Two cabinet doors meet with no post between them. Something upright behind the joint has to stop the left door and give the right door's lock a hold. Depths are from the doors' front face, widths from the line where they meet.

- The left door's lip lands at depth 15.5, from 4.5 left to 14.5 right.
- The lock's cam swings in from the right at mid-height, at depth 35.7, and its tip ends 8 right of the line.
- Pull on the locked door: 100 N.
- Floor and roof are 427 apart inside. M5 screws come through both on the line where the doors meet, at depth 27.5.
- It is fitted last, through a front opening 618 wide and 375 high.
- Sleeves 12 long for M5 are already used in the cabinet.
- One per cabinet, 12 a year.

Getting it in decides the length. A bar 40 wide that filled all 427 mm would have a diagonal of 429 and could not be swung upright. At 415 mm the diagonal is 417, so it passes the opening aslant and turns up freely. A stock 12 mm sleeve fills the rest at one screw.

The bar is a shallow tray, 40 wide and 20 deep, laser-cut and bent from 1.5 mm DC01. Its flat back faces the doors and stops the lip. The cam hooks behind the edge of the right flange with 0.2 mm of room and 12 mm of overlap.

That flange takes the pull, so I count only half the section: 100 x 415/4 = 10.4 N m on 155 mm³ gives 67 MPa. The end flanges have 6.4 mm holes for M5 clinch nuts, 12 mm from the flat back, because no spanner reaches in there. It is powder-coated like the cabinet.

The part in FreeCAD (millimetres):

```python
"""Lock bar, drawn lying on its flat back: x = 0 is the line where the doors meet, y runs along the bar, and z = 0 is at depth 15.5, with z pointing into the cabinet."""

import math

import FreeCAD as App
import Part
from FreeCAD import Vector

SHEET = 1.5
CABINET = (700, 270, 430)
CABINET_DOOR = (315, 390, 12)
FOAM = (12, 3)
FOAM_BITE = 1
REBATE_Y = CABINET_DOOR[2] - FOAM_BITE + FOAM[1]
LOCK_BAR = (40, 20)
LOCK_BAR_Y = REBATE_Y + SHEET
SPACER_L = 12
LOCK_BAR_L = CABINET[2] - 2 * SHEET - SPACER_L
LOCK_BAR_SCREW = LOCK_BAR_Y + 12
Y, Z = Vector(0, 1, 0), Vector(0, 0, 1)
CLINCH_HOLE = {5: 6.4, 6: 8.7}


def flange(edge, length, height, t):
    """A flange bent up at a radius of one thickness; edge lies under its outer face, with x along the bend and y pointing outward."""
    def point(y, z):
        return Vector(-length / 2, y, z)

    def bend(r, start, end):
        k = r * math.sqrt(0.5)
        return Part.Arc(start, point(-2 * t + k, 2 * t - k), end).toShape()

    outer = bend(2 * t, point(-2 * t, 0), point(0, 2 * t))
    upright = Part.makePolygon([point(0, 2 * t), point(0, height), point(-t, height), point(-t, 2 * t)])
    inner = bend(t, point(-t, 2 * t), point(-2 * t, t))
    end = Part.makeLine(point(-2 * t, t), point(-2 * t, 0))
    profile = Part.Face(Part.Wire([outer] + upright.Edges + [inner, end]))
    return profile.extrude(Vector(length, 0, 0)).transformed(edge.toMatrix())


def pan(length, width, height, t):
    x, y = length - 4 * t, width - 4 * t
    base = Part.makeBox(x, y, t, Vector(-x / 2, -y / 2, 0))
    flanges = []
    for turn, (a, b) in zip((0, 90, 180, 270), ((length, width), (width, length)) * 2):
        rotation = App.Rotation(Z, turn)
        edge = App.Placement(rotation.multVec(Vector(0, b / 2, 0)), rotation)
        flanges.append(flange(edge, a - 4 * t - 1, height, t))
    return base.multiFuse(flanges).removeSplitter()


bar = pan(LOCK_BAR[0], LOCK_BAR_L, LOCK_BAR[1], SHEET)
for side in (-1, 1):
    nut = Vector(0, side * (LOCK_BAR_L / 2 - SHEET), LOCK_BAR_SCREW - LOCK_BAR_Y)
    bar = bar.cut(Part.makeCylinder(CLINCH_HOLE[5] / 2, SHEET, nut, Y * side))

result = bar
Part.show(result)
```
